Two of these stand face to face on the turntable of a desktop robot arm, each holding a 0.56 kg gearmotor on its outer side, so 600 are made a year. The datum is the shoulder axis at the inner face: the gearmotor has a 42 mm flange, a 22 mm pilot 2 mm high, four M4 threads 9.5 mm deep on a 32 mm circle at 45°, its centre of mass about 30 mm out from its flange and a torque of 2.64 N m, while the turntable lies 83 mm below with M3 threads 25 mm to each side and 10.5 mm out, and 4 mm dowels, 3 mm proud, 14 mm to each side and 2.5 mm out. Nothing may stand in past the inner face, where another motor clears it by 1.35 mm, and on one of the pair a switch holder needs two M2.5 threads in an upright edge, 29.5 and 34.5 mm below the axis.

The two shafts only line up if foot and face are square, so I mill the part from 6061 plate in two set-ups instead of folding it. Edge holes are drilled and tapped in a jig, and the part is tumbled and anodised.

The plate is 5 mm thick and 58 mm wide. The motor's weight bends it with 0.56 × 9.81 × 0.033 = 0.18 N m, which turns the plate's top by only about 0.4 mrad. The foot points outwards, 15 mm deep and 5 mm thick, so its screws can be driven from above and the inner side stays clear.

Two slots, open to the inner face, slide over the dowels: 4.02 mm wide for the side position and 4.5 mm deep, so that their ends stop the part at the right distance. The motor's screw heads sink into 2.4 mm pockets. The M2.5 threads are in both copies, which keeps them one part. The top corners are cut off at 18 mm and still leave metal round the flange.

CAD program (FreeCAD, mm):

```python
"""Upright. Carries a gearmotor on its outer face, and slides home on two dowels; the origin is on the shoulder axis, in the inner face."""

import math
import FreeCAD as App
import Part
from FreeCAD import Vector

SHOULDER_Z = 118
SLIP = 0.02
CHAMFER = 0.3
CLEAR = {2: 2.4, 2.5: 2.9, 3: 3.4, 4: 4.5}  # clearance holes, ISO 273
PITCH = {2: 0.4, 2.5: 0.45, 3: 0.5, 4: 0.7, 5: 0.8}
TABLE_Z = 30
TABLE_T = 5
TABLE_TOP = TABLE_Z + TABLE_T
UPRIGHT_W = 58
UPRIGHT_T = 5
UPRIGHT_ABOVE = 25.5
UPRIGHT_BEVEL = 18
UPRIGHT_BELOW = SHOULDER_Z - TABLE_TOP
UPRIGHT_FOOT_W, UPRIGHT_FOOT_T, UPRIGHT_BOLT_X, UPRIGHT_BOLT_OUT = 15, 5, 25, 10.5
UPRIGHT_POCKET = (8, 2.4)
DOWEL_D = 4
DOWEL_X = 14
DOWEL_SEAT = (4.8, 4.5, 1.5)
UPRIGHT_SPARE_D, UPRIGHT_SPARE_DOWN = 4.2, (34, 64)
UPRIGHT_EDGE_DOWN, EDGE_THREAD = (29.5, 34.5), 9
GEAR_PILOT_D = 22
GEAR_BOLT_R = 16


def toward(start, length, heading):
    return start + Vector(length * math.cos(math.radians(heading)), length * math.sin(math.radians(heading)), 0)


ORIGIN = Vector(0, 0, 0)
GEAR_BOLTS = [toward(ORIGIN, GEAR_BOLT_R, a) for a in range(45, 360, 90)]
HANGING = Vector(0, 0, -1)


def tapped_hole(d, depth):
    """Cutter for a blind thread down from z = 0, drilled three pitches deeper."""
    thread = Part.makeCylinder(d / 2, depth, ORIGIN, HANGING)
    drill = Part.makeCylinder((d - PITCH[d]) / 2, depth + 3 * PITCH[d], ORIGIN, HANGING)
    return thread.fuse(drill).removeSplitter()


def mouths(shape, *diameters):
    """Rims of the fitting bores, which get a lead-in."""
    return [e for e in shape.Edges if isinstance(e.Curve, Part.Circle) and e.isClosed()
            and any(abs(2 * e.Curve.Radius - d) < 0.001 for d in diameters)]


def upright_outline():
    x = UPRIGHT_W / 2
    points = [
        Vector(-x, -UPRIGHT_BELOW, 0),
        Vector(x, -UPRIGHT_BELOW, 0),
        Vector(x, UPRIGHT_ABOVE - UPRIGHT_BEVEL, 0),
        Vector(x - UPRIGHT_BEVEL, UPRIGHT_ABOVE, 0),
        Vector(-x + UPRIGHT_BEVEL, UPRIGHT_ABOVE, 0),
        Vector(-x, UPRIGHT_ABOVE - UPRIGHT_BEVEL, 0),
    ]
    return Part.Face(Part.makePolygon(points + points[:1]))


height, depth, corner = DOWEL_SEAT
upright = upright_outline().extrude(Vector(0, 0, UPRIGHT_T))
foot = Part.makeBox(UPRIGHT_W, UPRIGHT_FOOT_T, UPRIGHT_FOOT_W, Vector(-UPRIGHT_W / 2, -UPRIGHT_BELOW, 0))
upright = upright.fuse(foot).removeSplitter()

cutters = [Part.makeCylinder(GEAR_PILOT_D / 2, UPRIGHT_T + 2, Vector(0, 0, -1))]
for bolt in GEAR_BOLTS:
    cutters.append(Part.makeCylinder(CLEAR[4] / 2, UPRIGHT_T + 2, bolt - Vector(0, 0, 1)))
    cutters.append(Part.makeCylinder(UPRIGHT_POCKET[0] / 2, UPRIGHT_POCKET[1], bolt))
for down in UPRIGHT_SPARE_DOWN:
    cutters.append(Part.makeCylinder(UPRIGHT_SPARE_D / 2, UPRIGHT_T + 2, Vector(0, -down, -1)))
for x in (-1, 1):
    start = Vector(x * UPRIGHT_BOLT_X, -UPRIGHT_BELOW, UPRIGHT_BOLT_OUT)
    cutters.append(Part.makeCylinder(CLEAR[3] / 2, UPRIGHT_FOOT_T, start, Vector(0, 1, 0)))
for down in UPRIGHT_EDGE_DOWN:
    place = App.Placement(Vector(-UPRIGHT_W / 2, -down, UPRIGHT_T / 2), App.Rotation(Vector(0, 1, 0), -90))
    cutters.append(tapped_hole(2.5, EDGE_THREAD).transformed(place.toMatrix()))
for x in (-DOWEL_X, DOWEL_X):
    width = DOWEL_D + SLIP
    seat = Part.makeBox(width, 2 * height, depth, Vector(x - width / 2, -UPRIGHT_BELOW - height, 0))
    upright_edges = [e for e in seat.Edges if abs(e.Vertexes[0].Z - e.Vertexes[1].Z) > depth / 2]
    cutters.append(seat.makeFillet(corner, upright_edges))
for cutter in cutters:
    upright = upright.cut(cutter)

rim = max(mouths(upright, GEAR_PILOT_D), key=lambda e: e.CenterOfMass.z)
upright = upright.makeChamfer(CHAMFER, [rim])

result = upright
Part.show(result)
```
